A toy throws itself over with a sprung lever. Once per turn, this part must release the lever at a stroke, wind it up again and hold it. Origin: the part's axis at its seat, mm; angles seen from above.
- Axle: 1.5 mm steel pin. Bearing face above at 5.1. Round the seat runs a ring groove at 3.3 radius, its bottom at −0.5.
- Drive: nylon pinion, 10 teeth, module 0.4, 20°, 8.12 away, from −0.2 to 1.6. Ratio 3:1, clockwise, 126 rpm, 17 mN m.
- Lever: round nose, a level roll of 0.8 radius and 2.4 wide, which lies across the part's radius with its middle 0.25 to the clockwise side. Cocked, its centre is 13.35 from the axis at height 2.3; released, 2.9 away at 3.2. In between it rises to 4.2. It presses inward with 5.3 N when cocked, and a stroke stores 35 mJ.
- Cocked, the part must not run back.
- Switch: plunger pointing down, 10 from the axis and 73° clockwise of the nose, free end at 4.9. Press it by 0.6 only while cocked.
- 200,000 a year.

A snail on top of a 30-tooth wheel does all three jobs. Its dwell lies at 13.35 − 0.8 = 12.55 mm radius. Past a straight cliff it falls to 2 mm, clear of the released nose, so the lever drops freely.

After a short rest the rise takes 279°. That keeps the average torque at 35 mJ / 4.9 rad = 7 mN m before friction. The peak comes at about 9.6 mm radius, where the nose presses with 3.9 N and moves out 2.8 mm per radian: 11 mN m. Friction of 0.1 adds 0.1 × 3.9 N × 9.6 mm = 4. That makes 15, against 17 available, so the snail's edge must be greased: dry, at 0.2, it would take over 18. The rise is gentlest at both ends, where the last part meets the strongest spring. Just before the dwell stands a crest 0.15 mm high. The nose drops in behind it, and the cam can't run back.

The snail is 2.6 mm thick and covers the nose's arc from 2.3 to 4.2 mm. A ramped bump on it, 1 mm high, presses the switch. I mould the part in acetal, for low friction under the nose, and core the snail out to a rim of about 1.5 mm. The gate's mark runs over the seat's groove.

The model, in build123d:

```python
"""Cam gear. A snail on a gear. Turning clockwise it drops the lever, winds it up over a crest and holds it on the dwell, which lies on +x.

The seat, from which the brief measures heights, lies at z = 19.7 (fork_z) here.
"""

import functools
import math
from build123d import *

def sin(angle):
    return math.sin(math.radians(angle))


def cos(angle):
    return math.cos(math.radians(angle))


def tan(angle):
    return math.tan(math.radians(angle))


def polar(centre, radius, angle):
    return (centre[0] + radius * cos(angle), centre[1] + radius * sin(angle))


def bearing(start, end):
    return math.degrees(math.atan2(end[1] - start[1], end[0] - start[0]))


def meeting(first, first_radius, second, second_radius, side=1):
    """Where two circles cross, to the left (1) or right (-1) of the line between their centres."""
    gap = math.dist(first, second)
    opening = math.degrees(math.acos((first_radius ** 2 + gap ** 2 - second_radius ** 2) / (2 * first_radius * gap)))
    return polar(first, first_radius, bearing(first, second) + side * opening)


def on(side, point):
    return (side * point[0], *point[1:])


LEFT, RIGHT = 1, -1
wall = 1.2
play = 0.2                    # running clearance of mouldings
lead_in = 0.3
gate_dimple = (1.2, 0.1)      # across and deep: it sinks a gate's mark under a running face
belly = 14.5
floor_top = belly + wall
gear_z, gear_face = floor_top + play, 2.2
gear_top = gear_z + gear_face
plate_z = gear_top + play
plate_top = plate_z + wall
seam_z = 24.8
pin_d = 1.5
module, pressure_angle, backlash = 0.4, 20, 0.1
addendum, dedendum, pinion_shift = 1.15, 1.4, 0.3       # long teeth, which stay in mesh when the bearings' play is taken up
flat_teeth, pinion_teeth, first_teeth, second_teeth, pawl_teeth, cam_teeth = 28, 8, 26, 28, 10, 30
flat_pitch = module * flat_teeth


def centres(pinion, wheel):
    return module * ((pinion + wheel) / 2 + pinion_shift)


mid_crank = (11.5, -1)
front_idler = (flat_pitch / 2, mid_crank[1] - math.sqrt(flat_pitch ** 2 - (mid_crank[0] - flat_pitch / 2) ** 2))      # an idler of the gear train that walks the toy
rear_idler = polar(mid_crank, flat_pitch, 110)          # the axis of the pinion that drives this part
front_crank = (mid_crank[0], 2 * front_idler[1] - mid_crank[1])
rear_crank = (mid_crank[0], 2 * rear_idler[1] - mid_crank[1])
second_axis = polar(front_idler, centres(pinion_teeth, flat_teeth), 232)
motor_axis = polar(second_axis, 3.8, 89)
first_axis = meeting(second_axis, centres(pinion_teeth, second_teeth), motor_axis, centres(pinion_teeth, first_teeth))
cam_axis = polar(rear_idler, centres(pawl_teeth, cam_teeth), 156)
fork_z, fork_height = plate_top + play, 1.6
fork_top = fork_z + fork_height
cam_gate_r = 3.3
snail_z, snail_height = fork_top + 0.3, 2.6
snail_top, cam_top = snail_z + snail_height, seam_z - play
bump_angle, bump_r, bump_flat, bump_height, bump_ramp = -73, 10, 1.8, 1, 30      # on the snail; it presses the cam switch while the lever is cocked
bump_top = snail_top + bump_height
lever_pivot = (5.5, 13.4)
nose_r, nose_reach, nose_angle = 0.8, 10.5, 125
lever_nose = polar(lever_pivot, nose_reach, nose_angle)
snail_r = cam_axis[1] - lever_nose[0] - nose_r
snail_base_r, snail_tip, snail_rest, cliff_offset = 2, 25, 35, 1.8
crest_height, crest_angle, crest_flank = 0.15, -13, 2        # the nose drops in behind this crest, so the cocked cam can't run back
front_heading, rear_heading = -40, 48
mid_heading = -3        # headings of the toy's legs; here they only set the phase of the teeth


def both_sides(half):
    return [*half, *[(-x, y) for x, y in reversed(half) if x]]


def inset(outline, by):
    """The outline with every side moved in by so much."""
    corners = list(zip(outline[-1:] + outline[:-1], outline, outline[1:] + outline[:1]))
    inward = math.copysign(90, sum(p[0] * q[1] - q[0] * p[1] for _, p, q in corners))
    turns = [(p, bearing(o, p), (bearing(p, q) - bearing(o, p) + 180) % 360 - 180) for o, p, q in corners]
    return [polar(p, by / cos(turn / 2), way + turn / 2 + inward) for p, way, turn in turns]


def pad(outline, start, end, taper=0, plane=Plane.XY, mode=Mode.ADD):
    """An outline sketched at start on the plane and extruded to end; with taper it narrows on the way."""
    with BuildSketch(plane.offset(start)) as foot:
        Polygon(*outline, align=None)
    if not taper:
        return extrude(foot.sketch, amount=end - start, dir=plane.z_dir, mode=mode)
    with BuildSketch(plane.offset(end)) as head:
        Polygon(*inset(outline, abs(end - start) * tan(taper)), align=None)
    return loft([foot.sketch, head.sketch], ruled=True, mode=mode)


def turned(at, profile, plane=Plane.XY, mode=Mode.ADD):
    """A profile of (radius, height) revolved about the plane's normal through at."""
    origin = plane.from_local_coords(at)
    with BuildSketch(Plane(origin, plane.x_dir, -plane.y_dir)) as half:
        Polygon(*profile, align=None)
    return revolve(half.sketch, Axis(origin, plane.z_dir), mode=mode)


def peg(at, d, start, end, taper=0, tip=0, plane=Plane.XY, mode=Mode.ADD):
    """A round boss, d across at start; tip chamfers its end."""
    r, back = d / 2 - abs(end - start) * tan(taper), math.copysign(tip, end - start)
    return turned(at, [(0, start), (d / 2, start), *([(r, end - back)] if tip else []), (r - tip, end), (0, end)], plane, mode)


def bore(at, d, start, end, taper=0, mouth=0, plane=Plane.XY):
    """A hole, d across at start; mouth chamfers it there."""
    r, into = d / 2 - abs(end - start) * tan(taper), math.copysign(mouth, end - start)
    return turned(at, [(0, start), *([(d / 2 + mouth, start)] if mouth else []), (d / 2, start + into), (r, end), (0, end)], plane, Mode.SUBTRACT)


@functools.cache
def teeth(count, shift=0.0):
    """An involute wheel's outline, with a tooth on +x."""
    pitch_r = module * count / 2
    base_r, root_r, tip_r = pitch_r * cos(pressure_angle), pitch_r - module * (dedendum - shift), pitch_r + module * (1 + 0.7 * shift if shift else addendum)
    thickness = module * (math.pi / 2 + 2 * shift * tan(pressure_angle)) - backlash / 2

    def involute(r):
        slope = math.acos(min(base_r / r, 1))
        return math.tan(slope) - slope

    def flank(r, way, at):
        return polar((0, 0), r, at + way * math.degrees(thickness / (2 * pitch_r) + involute(pitch_r) - involute(r)))

    radii, step, edges = (base_r, (base_r + tip_r) / 2, tip_r), 360 / count, []
    for at in (k * step for k in range(count)):
        edges += [Edge.make_line(flank(root_r, -1, at), flank(base_r, -1, at)), Edge.make_three_point_arc(*(flank(r, -1, at) for r in radii)),
                  Edge.make_line(flank(tip_r, -1, at), flank(tip_r, 1, at)), Edge.make_three_point_arc(*(flank(r, 1, at) for r in reversed(radii))),
                  Edge.make_line(flank(base_r, 1, at), flank(root_r, 1, at)), Edge.make_line(flank(root_r, 1, at), flank(root_r, -1, at + step))]
    return Face(Wire(edges))


AXIS = (0, 0)


def wheel(count, start, end, shift=0.0, angle=0.0, entry=lead_in):
    """entry chamfers the lower ends of the teeth, so that they find their mesh as the wheel is lowered."""
    outline = teeth(count, shift)
    extrude(outline.moved(Location((0, 0, start), (0, 0, angle))), amount=end - start, dir=(0, 0, 1))
    if entry:
        r = max(Vector(corner).length for corner in outline.vertices())
        turned(AXIS, [(r - entry, start), (r + 0.1, start), (r + 0.1, start + entry + 0.1)], mode=Mode.SUBTRACT)


def dimple(r, face, way=1):
    bore((r, 0), gate_dimple[0], face, face - way * gate_dimple[1])


mid_crank_angle = mid_heading + 270 + 90 / flat_teeth       # the phase from which the gear train's teeth are reckoned


def meshed(driver, angle, count, follower, follower_count, near=0.0):
    """The angle closest to near at which the follower's teeth fall between the driver's."""
    line, step = bearing(driver, follower), 360 / follower_count
    exact = line + 180 - (180 - (line - angle) * count) / follower_count
    return exact + step * round((near - exact) / step)


def facing(side, angle):
    return angle if side == LEFT else 180 - angle


turn = {mid_crank: mid_crank_angle}
for driver, follower, near in ((mid_crank, front_idler, 0), (mid_crank, rear_idler, 0),
                               (front_idler, front_crank, front_heading + 180), (rear_idler, rear_crank, rear_heading),
                               (front_idler, on(RIGHT, front_idler), 0),
                               (on(RIGHT, front_idler), on(RIGHT, front_crank), facing(RIGHT, front_heading)),
                               (on(RIGHT, front_idler), on(RIGHT, mid_crank), facing(RIGHT, mid_heading + 87)),
                               (on(RIGHT, mid_crank), on(RIGHT, rear_idler), 0),
                               (on(RIGHT, rear_idler), on(RIGHT, rear_crank), facing(RIGHT, rear_heading + 180))):
    turn[follower] = meshed(driver, turn[driver], flat_teeth, follower, flat_teeth, near)
turn[second_axis] = meshed(front_idler, turn[front_idler], flat_teeth, second_axis, pinion_teeth)
turn[first_axis] = meshed(second_axis, turn[second_axis], second_teeth, first_axis, pinion_teeth)
turn[motor_axis] = meshed(first_axis, turn[first_axis], first_teeth, motor_axis, pinion_teeth)
cam_angle = -90
turn[cam_axis] = meshed(rear_idler, turn[rear_idler], pawl_teeth, cam_axis, cam_teeth, cam_angle)

drop = snail_tip + math.degrees(math.asin(cliff_offset / snail_r))
foot = drop - math.degrees(math.asin(cliff_offset / snail_base_r))
start, end, lift = drop + snail_rest, 360 + crest_angle, snail_r + crest_height - snail_base_r
rise = [polar(AXIS, snail_base_r + lift * (u - 0.45 * sin(360 * u) / math.tau), start + u * (end - start)) for u in (k / 18 for k in range(19))]
with BuildPart() as cam:
    wheel(cam_teeth, fork_z, snail_z, angle=turn[cam_axis] - cam_angle)
    with BuildSketch(Plane.XY.offset(snail_z)):
        with BuildLine():
            Spline(*rise)
            Line(rise[-1], polar(AXIS, snail_r, end + crest_flank))
            ThreePointArc(*(polar(AXIS, snail_r, a) for a in (end + crest_flank, 0, snail_tip)))
            Line(polar(AXIS, snail_r, snail_tip), polar(AXIS, snail_base_r, foot))
            ThreePointArc(*(polar(AXIS, snail_base_r, a) for a in (foot, (foot + start) / 2, start)))
        make_face()
    extrude(amount=snail_height)
    with BuildSketch(Plane.XY.offset(snail_top)):          # cored out to a rim of about 1.5 and a floor of 1.2, which with the wheel under it makes 3.1
        with BuildLine():
            Spline(*(polar(AXIS, math.hypot(*p) - 1.5, bearing(AXIS, p)) for p in rise[7:]), polar(AXIS, snail_r - 1.5, 0), polar(AXIS, snail_r - 1.5, snail_tip - 9))
            Line(polar(AXIS, snail_r - 1.5, snail_tip - 9), polar(AXIS, 3, -45))
            ThreePointArc(*(polar(AXIS, 3, a) for a in (-45, -110, bearing(AXIS, rise[7]))))
            Line(polar(AXIS, 3, bearing(AXIS, rise[7])), polar(AXIS, math.hypot(*rise[7]) - 1.5, bearing(AXIS, rise[7])))
        make_face()
    extrude(amount=wall - snail_height, mode=Mode.SUBTRACT)
    half = bump_flat / 2 + bump_height / tan(bump_ramp)
    pad(both_sides([(0, snail_z), (half, snail_z), (half, snail_top), (bump_flat / 2, bump_top), (0, bump_top)]), bump_r - 1.2, bump_r + 0.3, plane=Plane.YZ.rotated((0, 0, bump_angle)))
    peg(AXIS, 3.6, snail_top, cam_top)
    bore(AXIS, pin_d + 0.1, fork_z, cam_top, mouth=0.15)
    dimple(cam_gate_r, fork_z, way=-1)

result = cam.part
```
